Needed 100,000 times a year, this gear turns the upright shaft that moves a toy robot's arms and head, at 30 rpm and a quarter of its driver's speed. Its driver is an acetal pinion of 10 teeth, module 0.5 and profile shift +0.3, which stands from 66 to 73.5 above the floor on an axis 12.5 away; the gear must grip a 2 mm steel shaft end, knurled to 2.14, that starts at 67 and meets a 3 mm shoulder at 73.5. Fixed faces at 66.2 below and 73.8 above limit it endways, and when all the limbs are held and their clutches slip it carries up to 86 mN m, in grease.

A quarter of the speed at 12.5 centres asks for 40 teeth of module 0.5, with a shift of -0.3 to suit the pinion. The driver is acetal, so I mould this gear in nylon. At 86 mN m the tooth load is 86 / 10 = 8.6 N.

The toothed rim stands from 67 to 69.8, inside the pinion's length with room for end play. The web behind it is thinned to 1.5.

A long hub, 5.6 across, runs up to the shaft's shoulder, which sets the gear's height without a gauge. The bore is 1.98, so the knurl bites 0.08 deep and carries the torque. The bore has a lead-in at both ends; the upper one guides the knurl, which enters from above.

Below, a hub of 5.4 reaches to 66.5, so the gear rubs near its axis if it sinks. That leaves 0.3 at each end.

The part in FreeCAD (millimetres):

```python
"""Take-off gear."""

import math
import FreeCAD as App
import Part
from FreeCAD import Vector


def cos(angle):
    return math.cos(math.radians(angle))


def tan(angle):
    return math.tan(math.radians(angle))


UP = Vector(0, 0, 1)
DOWN = Vector(0, 0, -1)
DRAFT = 0.6
THIN = 1.5  # wall of the small mouldings
SHAFT = 2
PRESS = 0.02
HUB = 5.4
MODULE = 0.5
BACKLASH = 0.12
WHEEL_TEETH = 40
PINION_SHIFT = 0.3
WHEEL_TIP = 0.7
MAIN_PINION_Z = (66, 73.5)
TAKE_OFF_Z, TAKE_OFF_WHEEL_Z = 66.5, (67, 69.8)


def peg(at, d, h, way=UP, draft=DRAFT):
    """A round boss or hole, d across where it starts, that narrows along way."""
    if draft:
        return Part.makeCone(d / 2, d / 2 - h * tan(draft), h, at, way)
    return Part.makeCylinder(d / 2, h, at, way)


def half_tooth(r, module, teeth, shift):
    """Half the angle, in radians, that a 20 degree involute tooth takes at the radius r."""
    pressure = math.radians(20)
    there = math.acos(min(1, module * teeth / 2 * math.cos(pressure) / r))
    return (math.pi / 2 + 2 * shift * math.tan(pressure) - BACKLASH / 2) / teeth + math.tan(pressure) - pressure - math.tan(there) + there


def flank(module, teeth, shift, tip):
    """Root, foot, middle and tip of a flank, as (radius, half angle)."""
    pitch = module * teeth / 2
    root, top = pitch + module * (shift - 1.25), pitch + module * tip
    foot = max(root, pitch * cos(20))
    return [(r, half_tooth(r, module, teeth, shift)) for r in (root, foot, (foot + top) / 2, top)]


def toothed(side, teeth, start=0):
    """An outline of teeth that have this flank; the first points start degrees from +x."""
    def point(k, r, angle):
        angle += math.radians(start + 360 * k / teeth)
        return Vector(r * math.cos(angle), r * math.sin(angle), 0)

    edges = []
    for k in range(teeth):
        rising, falling = ([point(k, r, way * angle) for r, angle in side] for way in (-1, 1))
        has_foot = side[1][0] > side[0][0]
        if has_foot:
            edges.append(Part.LineSegment(rising[0], rising[1]).toShape())
        edges.append(Part.Arc(*rising[1:]).toShape())
        edges.append(Part.LineSegment(rising[-1], falling[-1]).toShape())
        edges.append(Part.Arc(falling[3], falling[2], falling[1]).toShape())
        if has_foot:
            edges.append(Part.LineSegment(falling[1], falling[0]).toShape())
        edges.append(Part.LineSegment(falling[0], point(k + 1, side[0][0], -side[0][1])).toShape())
    return Part.Face(Part.Wire(edges))


def wheel_teeth(z0, z1):
    """A toothed rim on a thinner web."""
    outline = toothed(flank(MODULE, WHEEL_TEETH, -PINION_SHIFT, WHEEL_TIP), WHEEL_TEETH, 180 / WHEEL_TEETH)
    rim = outline.translated(Vector(0, 0, z0)).extrude(UP * (z1 - z0))
    return rim.cut(peg(Vector(0, 0, z1), MODULE * WHEEL_TEETH - 4.4, z1 - z0 - THIN, DOWN, 3))


def shaft_bore(z0, z1, d=SHAFT - PRESS):
    """A bore with a lead-in at each end: tight on a knurled shaft, unless d gives it play."""
    r = d / 2
    return Part.makeCylinder(r, z1 - z0 - 0.8, Vector(0, 0, z0 + 0.4)).multiFuse([
        Part.makeCone(r + 0.2, r, 0.4, Vector(0, 0, z0), UP),
        Part.makeCone(r, r + 0.2, 0.4, Vector(0, 0, z1 - 0.4), UP),
    ])


gear = wheel_teeth(*TAKE_OFF_WHEEL_Z).multiFuse([
    peg(Vector(0, 0, TAKE_OFF_Z), HUB, 1, draft=0),
    peg(Vector(0, 0, TAKE_OFF_WHEEL_Z[0]), HUB + 0.2, MAIN_PINION_Z[1] - TAKE_OFF_WHEEL_Z[0]),
])
gear = gear.cut(shaft_bore(TAKE_OFF_Z, MAIN_PINION_Z[1]))

result = gear.removeSplitter()
Part.show(result)
```
